- Job: holds the thumb-side end of the palm strap on a hand exoskeleton. The strap turns round a steel dowel, 3 mm in diameter and 22 mm long, which this part carries.
- Datum: the dowel's middle. x runs along the dowel, y across the hand toward the little finger, z out of the back of the hand.
- Strap: webbing 15 mm wide and 1 mm thick. It pulls with up to 100 N, about 40° below +y. On the face toward the dowel, its free end carries loop tape, 0.8 mm thick, and the rest hook tape, 1.5 mm thick. Both are sewn on before the strap is threaded, and stop about 5 mm short of the dowel when it is closed as drawn.
- Mounting face: the flat side of a 2.5 mm aluminium flange, upright and turned 19.5° from x about z. The part lies on its +y side.
- The flange has two tapped M3 holes, at (16.5, -1.2, -3.5) and (23.6, 1.3, -3.5).
- Worn next to the hand, indoors.
- 20 a year.

The dowel lies beyond the screws and askew to the flange, so the part is a fork with an angled tab. I mill it from 6061-T6, which gives both directions in one piece.

The fork is 6 mm thick, with a 16.5 mm gap for the 15 mm webbing. It is open below, where the strap leaves. A 3 mm roof, between z = 4.5 and 7.5, joins the cheeks and leaves 3 mm over the dowel. 1.5 mm would do for the bare webbing, but the strap is 1 + 0.8 = 1.8 mm thick at its loop tape, which must pass when it is threaded or let out, and 1 + 1.5 = 2.5 mm at its hook tape, which comes round the dowel when it is drawn tighter. It would jam there, 1 mm short of room; under this roof it has 0.5 mm to spare.

The far cheek hangs on that roof, about 18 mm from the near one. It takes half the pull, 32 N down and 38 N sideways: 32 x 18/9 + 38 x 18/18 = 102 MPa, even without the dowel's help. The alloy yields at about 240 MPa.

The dowel's seat is reamed to 2.97 mm through one cheek and into the other, so the dowel presses in and needs no clip. The tab is 5.5 mm thick with 3.4 mm holes, and an M3 x 8 screw then fills the flange's 2.5 mm of thread. An R4 fillet eases the corner between fork and tab.

The part in build123d (millimetres):

```python
"""Palm buckle. Its origin is the middle of its bar, which is pressed into both cheeks."""

from math import dist
from build123d import *

M3_CLEAR = 3.4
LEAD_IN = 0.3
SHEET_T = 2.5
FLANGE_YAW = 4.5
THUMB_FLANGE = Pos(-80, -53.5) * Rot(0, 0, FLANGE_YAW)  # on the outer face, y inward
ROOT_R = 4
BUCKLE_SCREWS = [(-47.5, -23), (-40, -23)]
WEB_W = 15
PALM_PLANE = Pos(-130, 0) * Rot(0, 0, -15)
BUCKLE_AT, BUCKLE_T, BUCKLE_GAP, BUCKLE_R = (-51, -19.5), 6, WEB_W + 1.5, 1  # y and z of the bar
BUCKLE_BAR_L = 22
BUCKLE_SEAT_D = 2.97
BUCKLE_DRILL_L = 24.5
BUCKLE_Z, BUCKLE_ROOF_Z, BUCKLE_TAB_T, BUCKLE_TAB_U = (-6.5, 7.5), 4.5, 5.5, -36.5  # z from the bar; the strap passes under the roof with its tapes on
TO_PLUS_Y = Rot(-90, 0, 0)
TO_MINUS_X = Rot(0, -90, 0)


def between(p, q, part):
    return (p[0] + (q[0] - p[0]) * part, p[1] + (q[1] - p[1]) * part)


def rounded(points, radius):
    with BuildSketch() as face:
        with BuildLine():
            Polyline(*points, close=True)
        make_face()
        fillet(face.vertices(), radius)
    return face.sketch


def box(xs, ys, radius=0):
    corners = [(xs[0], ys[0]), (xs[1], ys[0]), (xs[1], ys[1]), (xs[0], ys[1])]
    if radius:
        return rounded(corners, radius)
    with BuildSketch() as face:
        with BuildLine():
            Polyline(*corners, close=True)
        make_face()
    return face.sketch


def flat(place, point):
    return tuple((place * Pos(*point)).position)


def bore_tool(d, depth):
    """What a pin's bore takes away: its mouth, with a lead-in, is at the origin, and it runs toward -z."""
    with BuildPart() as tool:
        with BuildSketch(Plane.XZ):
            with BuildLine():
                Polyline((0, 0), (d / 2 + LEAD_IN, 0), (d / 2, -LEAD_IN), (d / 2, -depth), (0, -depth), close=True)
            make_face()
        revolve(axis=Axis.Z)
    return tool.part


BUCKLE = PALM_PLANE * Pos(0, *BUCKLE_AT)
BUCKLE_SEAT = BUCKLE.inverse() * THUMB_FLANGE * Pos(0, SHEET_T)  # the flange's inner face


def buckle_outline():
    """The fork stands square to the palm strap, and its tab lies on the flange."""
    def crossing(y, inward):
        p, q = (flat(BUCKLE_SEAT, (u, inward, 0))[:2] for u in (0, 1))
        return between(p, q, (y - p[1]) / (q[1] - p[1]))

    nose, half = -BUCKLE_BAR_L / 2, BUCKLE_T / 2
    heel, knee = crossing(-half, 0), crossing(half, BUCKLE_TAB_T)
    with BuildSketch() as face:
        with BuildLine():
            Polyline((nose, half), (nose, -half), heel, *[flat(BUCKLE_SEAT, (BUCKLE_TAB_U, inward, 0))[:2] for inward in (0, BUCKLE_TAB_T)], knee, close=True)
        make_face()
        fillet([v for v in face.vertices() if min(dist((v.X, v.Y), p) for p in (heel, knee)) > 0.01], BUCKLE_R)
        fillet(face.vertices().sort_by_distance(knee)[0], ROOT_R)
    return face.sketch


with BuildPart() as buckle:
    extrude(Pos(0, 0, BUCKLE_Z[0]) * buckle_outline(), BUCKLE_Z[1] - BUCKLE_Z[0], dir=(0, 0, 1))
    with BuildSketch(Plane.XZ):
        add(box((-BUCKLE_GAP / 2, BUCKLE_GAP / 2), (2 * BUCKLE_Z[0], BUCKLE_ROOF_Z), BUCKLE_R))
    extrude(amount=BUCKLE_T, both=True, mode=Mode.SUBTRACT)
    add(Pos(-BUCKLE_BAR_L / 2, 0) * TO_MINUS_X * bore_tool(BUCKLE_SEAT_D, BUCKLE_DRILL_L), mode=Mode.SUBTRACT)
    with Locations(*[BUCKLE_SEAT * Pos(u, BUCKLE_TAB_T, z) * TO_PLUS_Y for u, z in BUCKLE_SCREWS]):
        Hole(M3_CLEAR / 2)

result = buckle.part
```
